A hand-emptied dust bin needs a cover. The datum is the centre of the bin's rim; y is forward, and depths run down into the bin.

The rim is 104.6 x 125 with 10 mm corners and 1.5 mm walls, which a lead-in for the foam, 2 deep on the inside, thins to 0.4 at the top. On each long side, at y 22.5, a lug 6 wide stands 1 mm out from the wall, and its underside, 8 deep, is there to be caught. Beside each lug a finger has room up to 20 mm out from the wall.

The cover carries a foam band, 3 thick and 4 high, that must be squeezed by a third against the bin's inner wall. A filter frame, about 73 x 53 at (0, −30.5), has its top 6 deep and must be kept down. The robot's lid presses on the cover 1.5 above the rim.

Users lift the bin by the cover, see how full it is, and must not manage to close it the wrong way round. 100,000 a year.

Seeing the dust calls for clear ABS from a polished mould. The plate is 1.5 mm thick, as the lid's height demands, and follows the rim.

At each long side a tab, 18 wide, reaches 5 mm out for the thumb. A 1.3 mm hook hangs from it and catches the lug. The barb's back slopes at 45°, so a firm pull at a tab frees that side while a lift of the bin does not. An opening in the plate above each barb lets the mould form it without a slide.

A lip stands 2 mm inside the bin's wall, which squeezes the 3 mm foam by a third below the lead-in. Two ribs end level with the filter frame's top and keep it down.

A 24 mm wide key hangs 12.5 deep at the front. Turned round, it lands on the filter frame, and the cover stands 6.5 mm proud.

CAD program (build123d, mm):

```python
"""Bin cover. The centre of the bin's rim lies at (0, -1.5, 4.5), and +z runs down into the bin."""

import math
from typing import NamedTuple
from build123d import *

CUT = Mode.SUBTRACT
WALL, THIN, RIB = 2, 1.5, 1.4
DRAFT = 0.6
SHUT_OFF = 3
THIN_COVE = THIN / 2
ROOT_R = WALL / 4
HOOK_BARB, HOOK_PLAY, HOOK_TIP, HOOK_LUG = 0.7, 0.1, 2.4, 1  # snap hooks
FAN_Y = -32
THUMB_TAB, THUMB_TAB_Y, BIN_KEY, BIN_KEY_Y, BIN_KEY_Z = (5, 18), 21, (24, RIB), 53, 17
BIN = (-52.3, 52.3, -64, 61)
BIN_CORNER_R = 10
BIN_RIM_Z = 4.5
SEAL_T = 4
SEAL_GAP = 2
FILTER = (70, 50)
FILTER_Z = 12


def facing_out(x, y):
    return [(-x, y, 180), (x, y, 0)]


def both(outline):
    """An outline and its mirror image on the other side of the robot."""
    return outline + outline.mirror(Plane.YZ)


def slab(x0, x1, y0, y1, r=0, grow=0):
    with BuildSketch() as sketch:
        with Locations(((x0 + x1) / 2, (y0 + y1) / 2)):
            Rectangle(x1 - x0 + 2 * grow, y1 - y0 + 2 * grow)
        if r and r + grow > 0:
            fillet(sketch.vertices(), r + grow)
    return sketch.sketch


def tile(size, at=(0, 0), r=0, grow=0):
    return slab(at[0] - size[0] / 2, at[0] + size[0] / 2, at[1] - size[1] / 2, at[1] + size[1] / 2, r, grow)


def prism(outline, z0, z1, lean=DRAFT, edge=0, behind=0):
    """The outline at z0, narrowing by its draft toward z1; edge rounds the far end, behind runs on past z0."""
    way = math.copysign(1, z1 - z0)
    solids = []
    for face in outline.faces():
        solid = Solid.extrude(Pos(0, 0, z0 - way * behind) * face, (0, 0, z1 - z0 + way * behind))
        if lean:
            walls = [f for f in solid.faces() if abs(f.normal_at().Z) < 0.5]
            solid = solid.draft(walls, Plane((0, 0, z0), z_dir=(0, 0, way)), lean)
        if edge > 0:
            solid = solid.fillet(edge, solid.faces().sort_by(Axis.Z)[-1 if way > 0 else 0].outer_wire().edges())
        solids.append(solid)
    return Part(solids)


def pad(outline, z0, z1, lean=DRAFT, **more):
    add(prism(outline, z0, z1, lean, **more).solids())


def blend(r, *levels):
    """Rounds the inside corners that the last feature left on these levels."""
    on_level = lambda edge, z: all(abs((edge @ t).Z - z) < 1e-3 for t in (0, 0.5, 1))
    fillet([edge for edge in edges(Select.LAST) if any(on_level(edge, z) for z in levels)], r)


def along_x(points, x0, x1):
    """An outline of (y, z) points, run from x0 to x1."""
    return Solid.extrude(Face(Wire.make_polygon([(x0, y, z) for y, z in points])), (x1 - x0, 0, 0))


class Hooks(NamedTuple):
    """Snap hooks that stand on root_z beside edges at places (x, y, heading away from the edge), and catch them at catch_z."""
    places: list
    root_z: float
    catch_z: float
    width: float
    thick: float = 1.1
    back: float = 0  # slope of the barb's back: 0 locks, 1 lets go at a pull
    window: float = 1.2  # how far the opening under the barb reaches in from the edge

    def past(self, z, by):
        return z + by * math.copysign(1, self.catch_z - self.root_z)

    def strips(self, u0, u1, wider=0):
        strip = slab(-self.width / 2 - wider, self.width / 2 + wider, u0, u1)
        return Sketch([f for x, y, heading in self.places for f in (Pos(x, y) * Rot(0, 0, heading - 90) * strip).faces()])

    def arms(self):
        crest, outside, z = HOOK_PLAY - HOOK_BARB, HOOK_PLAY + self.thick, lambda by: self.past(self.catch_z, by)
        arm = along_x([(HOOK_PLAY + 0.1, self.root_z), (outside + 0.2, self.root_z), (outside, z(HOOK_TIP)), (HOOK_PLAY + 0.2, z(HOOK_TIP)),
                       (crest, z(0.4 - crest * self.back)), (crest, z(-crest * self.back)), (HOOK_PLAY, z(-HOOK_PLAY * self.back))], -self.width, self.width)
        arm &= prism(tile((self.width, 10)), self.root_z, z(HOOK_TIP + 1), SHUT_OFF)
        return [Pos(x, y) * Rot(0, 0, heading - 90) * arm for x, y, heading in self.places]

    def shelves(self, reach):
        """What the hooks stand on, where they lie outside their piece's outline."""
        return self.strips(-3 * HOOK_LUG, reach, THIN)

    def windows(self):
        return prism(self.strips(-self.window, HOOK_PLAY + 0.1), self.root_z, self.past(self.root_z, -WALL - 0.5), -DRAFT)

    def lugs(self):
        """What the hooks catch, on the other piece."""
        return prism(self.strips(-2 * HOOK_LUG, 0), self.root_z, self.catch_z)


SEAL_Z = BIN_RIM_Z + THIN_COVE  # the seal lies clear of the round at its lip's root
COVER_HOOKS = Hooks(facing_out(BIN[1] + HOOK_LUG, THUMB_TAB_Y), BIN_RIM_Z, BIN_RIM_Z + 8, 6, 1.3, back=1)  # 14 N at a tab frees its side

with BuildPart() as cover:
    tabs = both(tile((2 * THUMB_TAB[0], THUMB_TAB[1]), (BIN[1], THUMB_TAB_Y), 2))  # they lift the bin out, and pull its cover off
    pad(slab(*BIN, BIN_CORNER_R) + tabs, BIN_RIM_Z, BIN_RIM_Z - THIN, 0)
    add(COVER_HOOKS.windows(), mode=CUT)
    add(COVER_HOOKS.arms())
    pad(slab(*BIN, BIN_CORNER_R, -THIN - SEAL_GAP) - slab(*BIN, BIN_CORNER_R, -THIN - SEAL_GAP - RIB), BIN_RIM_Z, SEAL_Z + SEAL_T + 0.5)  # lip that carries the seal
    blend(THIN_COVE, BIN_RIM_Z)
    pad(both(tile((RIB, 24), (FILTER[0] / 2, FAN_Y))), BIN_RIM_Z, FILTER_Z - THIN)  # ribs that hold the filter down
    blend(ROOT_R, BIN_RIM_Z)
    pad(tile(BIN_KEY, (0, BIN_KEY_Y)), BIN_RIM_Z, BIN_KEY_Z)  # the wrong way round, this key lands on the filter and the cover stands 6.5 proud
    blend(ROOT_R, BIN_RIM_Z)

result = cover.part
```
